A crank inside a sorting robot's head lifts the parcel tray through a link. The datum is the gearbox axis: the output flange has a 12 mm spigot and eight M4 threads on a 25 mm circle, and the link turns on a shoulder screw with an M10 thread, 150 mm from the axis. With the tray down the arm lies level, it works through 72° upward, and at 76° the crank must run against a fixed sleeve of 20 mm diameter, whose centre lies 42 mm behind the axis (away from the arm) and 20 mm below it. The motor can give 50 N·m in a jam, when the link pushes back with up to 676 N in a plane 13.5 mm beside the crank's own; a plate lies 35 mm below the axis and the head's roof, which is open over the arm's way, 65 mm above, and 1,000 cranks are needed a year.

The crank is one flat lever with three working points, so it is laser-cut from 12 mm S235, then drilled, reamed and tapped in a jig and zinc plated. The eight 4.5 mm screw holes are drilled, for they are too small to laser-cut reliably in plate this thick. The thickness gives the M10 thread 12 mm of engagement.

The arm tapers from a hub of 21 mm radius to an eye of 12 mm, following the bending moment. At the hub's edge it sees 333 N × 129 mm = 43 N·m on a section about 39 mm high, or 14 MPa. The link's offset bends the eye sideways with up to 9.1 N·m. Across the thread that is 9,100 / 336 = 27 MPa. Mild steel is ample.

The spigot centres the hub and eight screws clamp it. At 4 kN each and a friction of 0.15 they hold 8 × 4,000 × 0.15 × 0.0125 = 60 N·m, a modest margin over 50.

A short heel, its round tip centred 36 mm out and 109° from the arm, meets the sleeve at 76°. The stop thus lies beside the hub and needs nothing in the arm's path.

The model, in OpenSCAD:

```openscad
// Crank.

$fn = 96;

CLEAR_4 = 4.5;
SHOULDER_THREAD = 10;
LEAD_IN = 0.5;
OUTPUT_PCD = 25;
OUTPUT_SCREWS = 8;
OUTPUT_SPIGOT = 12;
HEAD_TOP = 118;
REST_H = 15;
// the drops of the hinge and of the link's upper pin count from the underside of the plate that carries the tray
TILT = 50;
OVERRUN = 2;
HINGE_Y = -191;
HINGE_DROP = 2;
LIFT_DROP = 14;
LEVER_T = 12;
EYE_R = 12;
CRANK_Y = 10;
CRANK_Z = 50;
CRANK_LEN = 150;
CRANK_HUB_R = 21;
LINK_LEN = 140;
HEEL_LEN = 36;
HEEL_R = 8;
CRANK_STOP = [-42, -20];
SLEEVE_D = 20;
CARRIER_Z = HEAD_TOP + REST_H;
HINGE_Z = CARRIER_Z - HINGE_DROP;
LIFT_Z = CARRIER_Z - LIFT_DROP;
ELBOW_Y = CRANK_Y + CRANK_LEN;
LINK_ANGLE = asin((LIFT_Z - CRANK_Z) / LINK_LEN);
LIFT_Y = ELBOW_Y - LINK_LEN * cos(LINK_ANGLE);
eps = 0.01;

function turned(v, angle) =
    [v.x * cos(angle) - v.y * sin(angle), v.x * sin(angle) + v.y * cos(angle)];

// How far the crank turns to tip the tray by that angle.
function crank_angle(tilt) =
    let (
        reach = [HINGE_Y - CRANK_Y, HINGE_Z - CRANK_Z]
              + turned([LIFT_Y - HINGE_Y, LIFT_Z - HINGE_Z], tilt),
        length = norm(reach),
        spread = acos((pow(CRANK_LEN, 2) + pow(length, 2) - pow(LINK_LEN, 2)) / (2 * CRANK_LEN * length))
    )
    round(atan2(reach.y, reach.x) - spread);

CRANK_END = crank_angle(TILT + OVERRUN);
STOP_REACH = norm(CRANK_STOP);
HEEL_LEAD = acos((pow(HEEL_LEN, 2) + pow(STOP_REACH, 2) - pow(HEEL_R + SLEEVE_D / 2, 2))
                 / (2 * HEEL_LEN * STOP_REACH));  // from the heel to the stop, as they meet
HEEL_ANGLE = atan2(CRANK_STOP.y, CRANK_STOP.x) - HEEL_LEAD + 360 - CRANK_END;

// Cuts a reamed hole through a plate, with its lead-in on both faces.
module fit_hole(diameter, thickness) {
    translate([0, 0, -eps])
        cylinder(h = thickness + 2 * eps, d = diameter);
    for (face = [0, 1])
        translate([0, 0, face * thickness])
            mirror([0, 0, 1 - face])
                translate([0, 0, -LEAD_IN - eps])
                    cylinder(h = LEAD_IN + 2 * eps,
                             r1 = diameter / 2 - eps,
                             r2 = diameter / 2 + LEAD_IN + eps);
}

module hole(diameter, thickness) {
    translate([0, 0, -eps])
        cylinder(h = thickness + 2 * eps, d = diameter);
}

// Two eyes joined by their tangents.
module tapered_arm(r0, r1, length) {
    hull() {
        circle(r0);
        translate([length, 0])
            circle(r1);
    }
}

module outline() {
    // rounds the inner corner between the arm and the heel
    offset(r = -HEEL_R)
        offset(delta = HEEL_R) {
            tapered_arm(CRANK_HUB_R, EYE_R, CRANK_LEN);
            rotate(HEEL_ANGLE)
                tapered_arm(CRANK_HUB_R, HEEL_R, HEEL_LEN);
        }
}

module crank() {
    difference() {
        linear_extrude(LEVER_T)
            outline();
        fit_hole(OUTPUT_SPIGOT, LEVER_T);
        for (k = [0 : OUTPUT_SCREWS - 1])
            rotate(360 * k / OUTPUT_SCREWS)
                translate([OUTPUT_PCD / 2, 0, 0])
                    hole(CLEAR_4, LEVER_T);
        translate([CRANK_LEN, 0, 0])
            hole(SHOULDER_THREAD, LEVER_T);
    }
}

crank();
```
